Second of three reduction stages in a toy's track drive. It needs a 40-tooth wheel and a 10-tooth pinion in one, module 0.5, free on a fixed 2.0 mm steel pin. Distances are along that pin from the gearbox's middle plane.

- Driver: 10 teeth, shifted out 0.35, centres 12.5, face 4.4 to 7.6.
- Driven wheel: 38 teeth, shifted in 0.35, centres 12.0, face 7.7 to 10.6. Its 2.4 mm journal runs on inward.
- The driver's crown disc, 18.6 across, fills 3.2 to 4.4, and its teeth reach 5.5.
- End stops: a 3.2 mm boss at 1.2, and the case at 10.75.

A stall brings up to 3 x 3.4 x 4 = 41 mN m, losses ignored. Greased. We use 100,000 a year.

Wheel and pinion are moulded together in PA6, so no joint between them has to carry the 41 mN m.

That torque puts 41 / 2.5 = 16 N on the small pinion. It is shifted out by 0.35, which thickens its roots and leaves 1.0 mm of wall over the 2.05 mm bore. The wheel is shifted in by 0.35, so the 12.5 mm centres still hold.

The wheel's face runs from 5.9 to 7.4, between the crown's teeth and the 38-tooth wheel. Its tips reach 10.3 mm and pass the neighbour's journal by nearly 0.5. The pinion follows, up to 10.65.

Inward, a hub of 5.0 mm passes the crown disc by 0.7 mm and ends at 1.3. The long bore keeps the gear from tilting, with 0.2 mm of end play in all. Three gates sit in the hub's end, outside the ring that rubs on the boss.

CAD program (CadQuery, mm):

```python
"""Cluster gear."""

import math
import cadquery as cq

DRAFT = 0.5
MODULE, BACKLASH = 0.5, 0.1
SHIFT = 0.35                    # out on the spur pinions and in on their wheels, so that both bear a stall
PINION = 10
WHEEL = 40
GEAR_BORE = 2.05
MOUTH = 0.3                     # the size of this bore's two lead-ins
WHEEL_Y, OUTPUT_Y = (5.9, 7.4), (7.7, 10.6)     # the planes of the two spur stages
CLUSTER_HUB, CLUSTER_END = 5.0, 1.3
SLANT = math.tan(math.radians(DRAFT))


def turned(profile):
    """Corners (radius, z) revolved about z."""
    return cq.Workplane("XZ").polyline(profile).close().revolve(360, (0, 0, 0), (0, 1, 0))


def peg(d, z0, z1):
    """A round boss or core of diameter d at z0, narrowing by the draft to z1."""
    return turned([(0, z0), (d / 2, z0), (d / 2 - abs(z1 - z0) * SLANT, z1), (0, z1)])


def teeth(count, z0, z1, shift=0.0):
    """Involute teeth of 20 degrees, with a gap on +x.

    A pinion that is shifted out keeps its full teeth; its wheel gives the backlash.
    """
    backlash = 0 if shift > 0 else BACKLASH
    r, involute = MODULE * count / 2, lambda a: math.tan(a) - a
    base, tip, root = r * math.cos(math.radians(20)), r + (1 + shift) * MODULE, r - (1.25 - shift) * MODULE
    start = max(base, root + 0.1 * MODULE)
    middle = (start + tip) / 2

    def flank(radius, k, side):
        half = ((math.pi / 2 + 2 * shift * math.tan(math.radians(20))) * MODULE - backlash) / (2 * r) + involute(math.radians(20)) - involute(math.acos(min(1, base / radius)))
        angle = (k + 0.5) * math.tau / count + side * half
        return radius * math.cos(angle), radius * math.sin(angle)

    outline = cq.Workplane("XY", origin=(0, 0, z0)).moveTo(*flank(start, -1, 1))
    for k in range(count):
        outline = (
            outline
            .lineTo(*flank(root, k - 1, 1))
            .lineTo(*flank(root, k, -1))
            .lineTo(*flank(start, k, -1))
            .threePointArc(flank(middle, k, -1), flank(tip, k, -1))
            .lineTo(*flank(tip, k, 1))
            .threePointArc(flank(middle, k, 1), flank(start, k, 1))
        )
    return outline.close().extrude(z1 - z0)


def gear_bore(z0, z1):
    """The bore from z0 to z1, with a lead-in at each mouth."""
    r = GEAR_BORE / 2
    return turned([(0, z0), (r + MOUTH, z0), (r, z0 + MOUTH), (r, z1 - MOUTH), (r + MOUTH, z1), (0, z1)])


result = (
    peg(CLUSTER_HUB, WHEEL_Y[0], CLUSTER_END)
    .union(teeth(WHEEL, *WHEEL_Y, -SHIFT))
    .union(teeth(PINION, WHEEL_Y[1], OUTPUT_Y[1] + 0.05, SHIFT))
    .cut(gear_bore(CLUSTER_END, OUTPUT_Y[1] + 0.05))
)
```
